Design the carrier and flux path for one of two magnet rows in a servo motor's rotor; both rows use the same piece, back to back, so 40,000 are needed a year. From the face where the two meet, the shaft's seat of 36.04 runs 20 mm forward to a collar of 40, which goes on outward. Rearward the seat runs 21 mm, and from 25 mm on a fixed bearing boss of 54 surrounds the shaft. A key 6 wide stands 2.5 out of the seat. Eight arc magnets, 25 long and 41.8 degrees wide, lie at radius 34.5, and the rows must end up staggered by 7.5 degrees. A balance ring of 62.1 bore, 2 thick, closes the outer end. The gap field peaks at 0.82 T at radius 40, peak torque is 7.2 N m a row, speed reaches 3000 rpm, and the rotor should be heavy rather than light.

One shape must give both halves of the stagger. I put the keyway 3.75 degrees off a pole's middle; turned back to back, two yokes then differ by 7.5.

The hub is 20 long and solid out to the magnets, which adds the inertia that is wanted. Beyond it a cup of 56 makes room for the shaft's collar in the front row and for the bearing boss in the rear one, which reaches 2 into the rim with about 1 to spare all round. The 6.5 wall left there carries half a pole's flux: 0.52 T mean x 15.7 / 6.5 = 1.3 T, which sintered steel can take.

Eight ribs, 1.7 wide and 0.8 high, place the magnets with about 0.1 on each side. A rim of 62 stands 2 past them for the balance ring.

Ribs, keyway and cup all lie along the axis, so pressing and sintering forms them in one stroke. Only the bore is ground, to 36, for a press fit of 0.04.

CAD program (FreeCAD, mm):

```python
"""Rotor yoke."""

import math

import FreeCAD as App
import Part
from FreeCAD import Vector

CORE_FRONT = -34
CORE_REAR = -84
YOKE_D, YOKE_BORE, YOKE_HUB_L, CUP_D, RIM_D = 69, 36, 20, 56, 62  # the outside sets the rotor's inertia
POLES, SKEW, RIDGE_W, RIDGE_H = 8, 7.5, 1.7, 0.8
RING_T = 2
ROTOR_KEY = 6
ROTOR_KEY_DEPTH = 3.5
CORE_L = CORE_FRONT - CORE_REAR
POLE_ANGLES = [SKEW / 2 + 360 / POLES * k for k in range(POLES)]


def yoke_outline():
    r = YOKE_D / 2
    foot = math.sqrt(r**2 - (RIDGE_W / 2) ** 2)
    half_pitch = math.pi / POLES
    edges = []
    for angle in POLE_ANGLES:
        turn = App.Rotation(Vector(0, 0, 1), angle + 180 / POLES)
        following = App.Rotation(Vector(0, 0, 1), angle + 540 / POLES)
        ridge = [
            Vector(foot, -RIDGE_W / 2, 0),
            Vector(r + RIDGE_H, -RIDGE_W / 2, 0),
            Vector(r + RIDGE_H, RIDGE_W / 2, 0),
            Vector(foot, RIDGE_W / 2, 0),
        ]
        points = [turn.multVec(p) for p in ridge]
        middle = turn.multVec(Vector(r * math.cos(half_pitch), r * math.sin(half_pitch), 0))
        edges += [Part.LineSegment(a, b).toShape() for a, b in zip(points, points[1:])]
        edges.append(Part.Arc(points[-1], middle, following.multVec(ridge[0])).toShape())
    return Part.Face(Part.Wire(edges))


def yoke_bore(d):
    """The bore with its lead-ins, revolved from the keyway's side."""
    r = d / 2
    # lead-ins, each with a land for its punch
    section = [
        (0, 0),
        (r + 0.8, 0),
        (r + 0.1, 0.7),
        (r, 0.7),
        (r, YOKE_HUB_L - 0.7),
        (r + 0.1, YOKE_HUB_L - 0.7),
        (r + 0.8, YOKE_HUB_L),
        (0, YOKE_HUB_L),
        (0, 0),
    ]
    face = Part.Face(Part.makePolygon([Vector(0, -x, z) for x, z in section]))
    return face.revolve(Vector(0, 0, 0), Vector(0, 0, 1), 360)


def keyway():
    width = ROTOR_KEY + 0.05
    height = 2 * (ROTOR_KEY - ROTOR_KEY_DEPTH + 0.3)
    key = Part.makeBox(width, height, YOKE_HUB_L, Vector(-width / 2, -YOKE_BORE / 2 - height / 2, 0))
    corners = [e for e in key.Edges if e.BoundBox.ZLength > YOKE_HUB_L / 2]
    return key.makeFillet(0.25, corners)


yoke = yoke_outline().extrude(Vector(0, 0, CORE_L / 2))
yoke = yoke.fuse(Part.makeCylinder(RIM_D / 2, CORE_L / 2 + RING_T)).removeSplitter()
yoke = yoke.cut(Part.makeCylinder(CUP_D / 2, CORE_L, Vector(0, 0, YOKE_HUB_L)))
yoke = yoke.cut(yoke_bore(YOKE_BORE))
yoke = yoke.cut(keyway())

result = yoke
Part.show(result)
```
